We need the top half of a drone's round body shell, 150 a year. It keeps rain out and bears no flight loads. Radii are from the vertical axis, heights from the seam.

- Lower shell: radius 240 at the seam; leave a 0.6 mm gap.
- Ring frame underneath: radii 182 to 204, top at +65. A lid gasket lies above it, radii 195 to 200.5.
- Six 54.6 mm tubes, 60° apart, rise 5° from the axis at −27. Along each, an M3 screw enters from above at 333 mm and a 70 mm nut starts at 342.
- Nose and tail, midway between tubes: flats leaning 25° inward through radius 206, +69. The nose latch is 20 wide, reaches 34 down the slope and pulls 50 N; M3 screws at 13 and 27. The tail hinge is 28 wide; M3 screws 22 down, 14 apart.
- A 12 mm button at the tail: radius 239, +16, leaning 9°.

The shell takes knocks and rain but no flight loads, so I want a thin, tough skin. Polycarbonate, thermoformed to a 1 mm wall, suits 150 a year with one tool; a router then trims it and a jig places the holes.

The body bulges to radius 240 at the seam and draws in to 208 at the rim. Six stubs grow out of it, wide at the body and narrowing to 57 mm outside. That leaves 0.2 mm for adhesive round each 54.6 mm tube. A 16 mm blend joins stub and body, so the sheet has no sharp corner to thin at there. Sharp edges at the rim, the recesses and the flats above the stubs would thin it too, so the tool's drawing carries a general note: 2 mm radius on every edge and corner that the sheet is formed over and the program leaves plain. In the recesses this takes less than 2 mm of the 4 mm that are free beside the hinge and below the latch.

The nuts' faces lean with the tubes, so I trim each stub on a curve: it ends at 337 mm on top and about 339 at the sides, a good 1 mm clear of the nut.

The opening has radius 194, just inside the gasket, which therefore lies wholly on skin backed by the ring. Latch and hinge sit in flat recesses 36 mm wide that reach 38 mm down, with sloping walls that release from the tool.

The part in CadQuery (millimetres):

```python
"""Upper skin. z = 0 lies 424 below the seam, and the nose faces -y."""
# Rim, recesses and flats have plain edges here; the forming tool rounds them to 2 mm, by a note on its drawing.

import math
import cadquery as cq


def sin(angle):
    return math.sin(math.radians(angle))


def cos(angle):
    return math.cos(math.radians(angle))


def tan(angle):
    return math.tan(math.radians(angle))


M3_CLEAR = 3.4
DIHEDRAL = 5
ARM_Z = 397  # where the six arm axes meet
SKIN, PAD_WALL, SEAM_GAP = 1, 1.1, 0.6  # black sealant fills the seam
BELLY_Z, SEAM_Z, RIM_Z = 358, 424, 490
HULL = [(203, BELLY_Z), (224, 371), (236, 397), (240, SEAM_Z), (237, 449), (226, 473), (208, RIM_Z)]  # radius, height
STUB_START, STUB_STEP, STUB_END, STUB_R = 180, 16, 339.5, 28.5
BLISTER = [(80, 53, 45), (74, 52, 44), (68, 51, 43), (61, 49.5, 42.5), (52, 47, 41), (41.5, 43.5, 37.5), (33.5, 35.5, 30.5), (30.5, 32, 29), (29, 29, 29)]  # half width, depth, height
STUB = [(*row, SEAM_Z) for row in BLISTER] + [(STUB_R, *[STUB_R / cos(DIHEDRAL)] * 2, ARM_Z + (STUB_START + k * STUB_STEP) * tan(DIHEDRAL)) for k in range(9, 14)]
STUB_BLEND = 16
STUB_TRIM_W = 60
STUB_TRIM_SAG = STUB_R * tan(DIHEDRAL)  # the trimmed end follows the nut's face
SHELF = [(214, 500), (224.5, 465), (290, 459)]  # the flat above each stub
OPENING_R = 194
PAD_Y, PAD_Z, PAD_LEAN, PAD_W = 206, 493, 25, 36  # flats for the latch and the hinge
RECESS_DOWN = 38
HINGE_AT = -2
HINGE_SCREWS_AT = 20
MOUTH_X = 353
KEY_AT = -20
FIXING_PITCH = 14
LATCH_SCREWS_AT = -20
BUTTON_AT = (238.83, 440)
BUTTON_LEAN = 9
BUTTON_HOLE = 12.2


def inset_curve(points, inset, count=12):
    """Points on a smooth curve that lies inset to the left of the one through points."""
    curve = cq.Edge.makeSpline([cq.Vector(*p) for p in points])
    line = []
    for k in range(count + 1):
        at, along = curve.positionAt(k / count), curve.tangentAt(k / count)
        line.append((at.x - inset * along.y, at.y + inset * along.x))
    return line


def barrel_section(points, inset):
    """Half the section of a bulging body with flat ends."""
    line = inset_curve(points, inset)
    low, high = (line[0][0], points[0][1] + inset), (line[-1][0], points[-1][1] - inset)
    return (
        cq.Workplane("XZ")
        .spline([low, *line[1:-1], high])
        .lineTo(0, high[1])
        .lineTo(0, low[1])
        .close()
    )


def pad_plane(end):
    """The flat for the latch (end -1) or the hinge (end 1): x up the slope, z outward."""
    return cq.Plane(
        origin=(0, end * PAD_Y, PAD_Z),
        xDir=(0, -end * sin(PAD_LEAN), cos(PAD_LEAN)),
        normal=(0, end * cos(PAD_LEAN), sin(PAD_LEAN)),
    )


def stub_section(k, inset):
    """The outline of the stub at its station k."""
    *sizes, middle = STUB[k]
    before, after = STUB[max(k - 1, 0)], STUB[min(k + 1, len(STUB) - 1)]
    wide, deep, high = (v - inset * math.hypot(1, (b - a) / 2 / STUB_STEP) for v, a, b in zip(sizes, before, after))
    points = [
        cq.Vector(STUB_START + k * STUB_STEP, wide * sin(a), middle - (deep if cos(a) > 0 else high) * cos(a))
        for a in range(0, 360, 15)
    ]
    return cq.Wire.assembleEdges([cq.Edge.makeSpline(points, periodic=True)])


def hull_sector(inset):
    """A sixth of the hull with its stub along x: the outside, or inset from it."""
    barrel = barrel_section(HULL, inset).revolve(60, (0, 0, 0), (0, 1, 0)).rotate((0, 0, 0), (0, 0, 1), -30)
    stub = cq.Solid.makeLoft([stub_section(k, inset) for k in range(len(STUB))])

    def in_blend(edge):
        points = [edge.positionAt(t) for t in (0, 0.3, 0.5, 1)]
        return all(210 < p.x < 241 and abs(p.y) < 80 for p in points)

    hull = barrel.union(cq.Workplane(obj=stub)).edges().filter(in_blend).fillet(STUB_BLEND + inset)

    flat = [(r - 0.75 * inset, z - 0.95 * inset) for r, z in SHELF]
    shelf = (
        cq.Workplane("XZ", origin=(0, 90, 0))
        .polyline([*flat, (SHELF[-1][0], SHELF[0][1])])
        .close()
        .extrude(180)
        .edges(cq.selectors.NearestToPointSelector((flat[1][0], 0, flat[1][1])))
        .fillet(4 + inset)
    )
    return hull.cut(shelf)


def pad_recess(inset):
    """The hollow for latch or hinge, on the edge of a sector."""
    outlines = [
        cq.Sketch()
        .rect(2 * (RECESS_DOWN + grow), PAD_W + 2 * grow)
        .vertices()
        .fillet(10 + grow)
        .moved(cq.Location((0, 0, height)))
        for height, grow in ((-PAD_WALL if inset else 0, 0.5 * inset), (30, 18 + 1.2 * inset))
    ]
    return cq.Workplane(pad_plane(1)).placeSketch(*outlines).loft().rotate((0, 0, 0), (0, 0, 1), -60)


def hull_half(inset):
    """The sector above the glue line; an inset one reaches past it."""
    above = cq.Workplane(origin=(0, 0, SEAM_Z + SEAM_GAP / 2 - inset)).rect(1000, 1000).extrude(200)
    return hull_sector(inset).intersect(above)


OUTSIDE, INSIDE = hull_half(0), hull_half(SKIN)


def skin_sector(recessed=False):
    outside, inside = OUTSIDE, INSIDE
    if recessed:
        outside, inside = outside.cut(pad_recess(0)), inside.cut(pad_recess(SKIN))

    # A stub's trimmed end, seen from above
    stub_trim = (
        cq.Workplane(origin=(0, 0, SEAM_Z))
        .moveTo(STUB_END, -STUB_TRIM_W / 2)
        .threePointArc((STUB_END - STUB_TRIM_SAG, 0), (STUB_END, STUB_TRIM_W / 2))
        .line(60, 0)
        .line(0, -STUB_TRIM_W)
        .close()
        .extrude(50, both=True)
    )
    opening = cq.Workplane(origin=(0, 0, SEAM_Z)).cylinder(200, OPENING_R)

    # x runs out along the arm's tube, z up and square to it
    arm_place = cq.Location((0, 0, ARM_Z), (0, 1, 0), -DIHEDRAL)
    key_place = arm_place * cq.Location((MOUTH_X + KEY_AT, 0, STUB_R))
    key_hole = cq.Workplane(cq.Plane(key_place)).cylinder(8, M3_CLEAR / 2)

    return outside.cut(stub_trim).cut(opening).cut(inside).cut(key_hole)


def round_the_hull(plain, recessed):
    """Six sectors in their places; the recessed ones meet at nose and tail."""
    second = recessed.rotate((0, 0, 0), (0, 0, 1), 60)
    third = second.mirror("YZ")
    return [sector.rotate((0, 0, 0), (0, 0, 1), turn).val() for sector in (plain, second, third) for turn in (0, 180)]


latch_fixings = (
    cq.Workplane(pad_plane(-1))
    .pushPoints([(LATCH_SCREWS_AT + s, 0) for s in (-FIXING_PITCH / 2, FIXING_PITCH / 2)])
    .cylinder(6, M3_CLEAR / 2)
)
hinge_fixings = (
    cq.Workplane(pad_plane(1))
    .pushPoints([(HINGE_AT - HINGE_SCREWS_AT, s) for s in (-FIXING_PITCH / 2, FIXING_PITCH / 2)])
    .cylinder(6, M3_CLEAR / 2)
)
BUTTON_PLACE = cq.Location((0, *BUTTON_AT), (1, 0, 0), BUTTON_LEAN - 90)
button_hole = cq.Workplane(cq.Plane(BUTTON_PLACE)).cylinder(6, BUTTON_HOLE / 2)

sectors = round_the_hull(skin_sector(), skin_sector(True))
skin = cq.Workplane(obj=sectors[0].fuse(*sectors[1:])).clean()

result = skin.cut(latch_fixings).cut(hinge_fixings).cut(button_hole)
```
